An 18 mm MDF table leaf, 748 mm wide, rises 19 mm on springs to fill the gap between two half tops. It needs a support under each of its two long edges: 20,000 a year, indoors.

Datum: the leaf's underside, its edge, and mid-width. "Out" means away from the leaf.
- Raised, the half top's underside is level with the datum from 15 mm out. The support must stop against it.
- M8 guide screws stand 19 mm out, ±230 mm from mid-width, with 13 mm heads put in from above. With the leaf raised, the heads' undersides are 29 mm below the datum.
- A 12 mm spring round each guide pushes up with 25 N, 32 mm below the datum.
- Riveted pins with 7 mm tails: 15 mm out, 46 mm down, shoulders at ±284.3 mm, facing outward. Each may carry 1,000 N, 3.75 mm beyond its shoulder.
- Fixed parts begin 67 mm below the stored leaf.

One bent sheet does all the jobs: 2 mm S355MC, blanked, folded on a press brake and zinc plated.

The 70 mm top flange lies half under the leaf and half beyond it, as a ledge that meets the half top. A web and a 26 mm foot make it a channel 32 mm deep. With 1,000 N at the middle of one bracket, bending is 1,000 × 576 / 4 / 1,870 mm³ = 77 MPa.

The foot has 9 mm holes for the guides and is the springs' seat. It stops 1 mm short of the guide heads, so the ledge decides the height. Above, 14 mm windows let the heads in.

A 44 mm wide tab hangs from each end for the pin. At the pin's hole it sees 1,000 × 4.75 / 24.6 mm³ = 193 MPa. Where its bend starts, 4 mm in from the pin's shoulder, it sees more: 1,000 × 7.75 / 29.3 mm³ = 264 MPa, 12% over the 235 MPa at which S235 yields. A tab of S235 could bend for good under the full load, hence the S355MC, which yields at 355 MPa. The tab then works at 74% of yield, close enough to proof-load on samples.

Five 5.5 mm holes let the leaf be set 0.75 mm each way on 4 mm screws.

The part in CadQuery (millimetres):

```python
"""Leaf bracket. A channel along x, open toward -y, with its top on z = 0 and its back on y = 0; a tab hangs from each end.

z = 0 is the leaf's underside, x = 0 is mid-width, and y = 0 lies 35 mm out from the leaf's edge.
LEDGE_X, PIN_X, BEARER_X and BRACKET_SCREW_X count outward from the leaf's middle, 165 mm inside that edge.
"""

import cadquery as cq

WIDTH = 750
HEIGHT = 750
BOARD = 18
LEAF_GAP = 1
GLIDE_T = 2
HALF_Z = GLIDE_T + HEIGHT - BOARD  # underside of the halves
RISE = BOARD + LEAF_GAP
LEAF_Z = HALF_Z - RISE  # underside of the stored leaf
APRON_INSET = 55
INNER_Y = WIDTH / 2 - APRON_INSET - BOARD
BEARER_X = 184
FLANGE_R = 3  # corners of bent flanges
SET_HOLE = 5.5  # on 4 mm screws, the leaf can be set 0.75 each way
SLIDE_Z = 690
SLIDE_DEEP = 12.7
CARRIER_T = 2.5
CARRIER_EDGE = 16
CARRIER_Y = INNER_Y - SLIDE_DEEP
BRACKET_T, BRACKET_H, BRACKET_TOP, BRACKET_FOOT = 2, 32, 70, 26  # a channel under each edge of the leaf
LEDGE_X, BRACKET_SCREW_X, BRACKET_SCREW_Y = 200, 140, [-250, -125, 0, 125, 250]
TAB_W, TAB_IN, TAB_END, TAB_GAP = 44, 6, 14, 2.5  # its end tabs: from the web, below the pin, from the half top's steel carrier, on which the raised leaf's pin rests
PIN_X = 180
PIN_D = 10
PIN_TAIL = 7
RIVET_PLAY = 0.1
GUIDE_Y = 230
GUIDE_HOLE = 9
GUIDE_WINDOW = 14
TAB_Y = CARRIER_Y - CARRIER_T - TAB_GAP
PIN_Z = SLIDE_Z - CARRIER_EDGE - PIN_D / 2
PIN_DROP = LEAF_Z - PIN_Z
SIDES = (-1, 1)
GUIDE_HOLES = [(side * GUIDE_Y, 0) for side in SIDES]


def flange(length, width, thickness, radii=1):
    """Bent toward +y off a web that lies between y = 0 and its thickness; the top face is at z = 0."""
    foot = -(radii + 2) * thickness
    return (
        cq.Workplane("YZ")
        .polyline([(0, 0), (width, 0), (width, -thickness), (thickness, -thickness), (thickness, foot), (0, foot)])
        .close()
        .extrude(length / 2, both=True)
        .edges("|X and >Z and <Y")
        .fillet((radii + 1) * thickness)
        .edges(cq.selectors.NearestToPointSelector((0, thickness, -thickness)))
        .fillet(radii * thickness)
        .edges("|Z and >Y")
        .fillet(FLANGE_R)
    )


t = BRACKET_T
outline = [
    (-BRACKET_TOP, 0),
    (0, 0),
    (0, -BRACKET_H),
    (-BRACKET_FOOT, -BRACKET_H),
    (-BRACKET_FOOT, t - BRACKET_H),
    (-t, t - BRACKET_H),
    (-t, -t),
    (-BRACKET_TOP, -t),
]
bracket = (
    cq.Workplane("YZ")
    .polyline(outline)
    .close()
    .extrude(TAB_Y - 2 * t, both=True)
    .edges("|X and >Y")
    .fillet(2 * t)
    .edges(cq.selectors.BoxSelector((-1, -1.5 * t, -BRACKET_H), (1, -t / 2, 0)))
    .fillet(t)
    .edges("|Z")
    .filter(lambda edge: edge.Center().y < -2 * t)
    .fillet(FLANGE_R)
)

tab = flange(TAB_W, PIN_DROP + TAB_END, t).val()
for side in SIDES:
    plane = cq.Plane((side * TAB_Y, -TAB_IN - TAB_W / 2, 0), (0, -side, 0), (side, 0, 0))
    bracket = bracket.union(cq.Workplane(obj=tab.moved(plane.location)))

pin_holes = (
    cq.Workplane("YZ", origin=(0, PIN_X - LEDGE_X, -PIN_DROP))
    .circle((PIN_TAIL + RIVET_PLAY) / 2)
    .extrude(TAB_Y + t, both=True)
)
bracket = (
    bracket.cut(pin_holes)
    .copyWorkplane(cq.Workplane("XY"))
    .pushPoints([(x, BEARER_X - LEDGE_X) for x, _ in GUIDE_HOLES])
    .cboreHole(GUIDE_HOLE, GUIDE_WINDOW, t)
    .copyWorkplane(cq.Workplane("XY"))
    .pushPoints([(x, BRACKET_SCREW_X - LEDGE_X) for x in BRACKET_SCREW_Y])
    .hole(SET_HOLE)
)

result = bracket
```
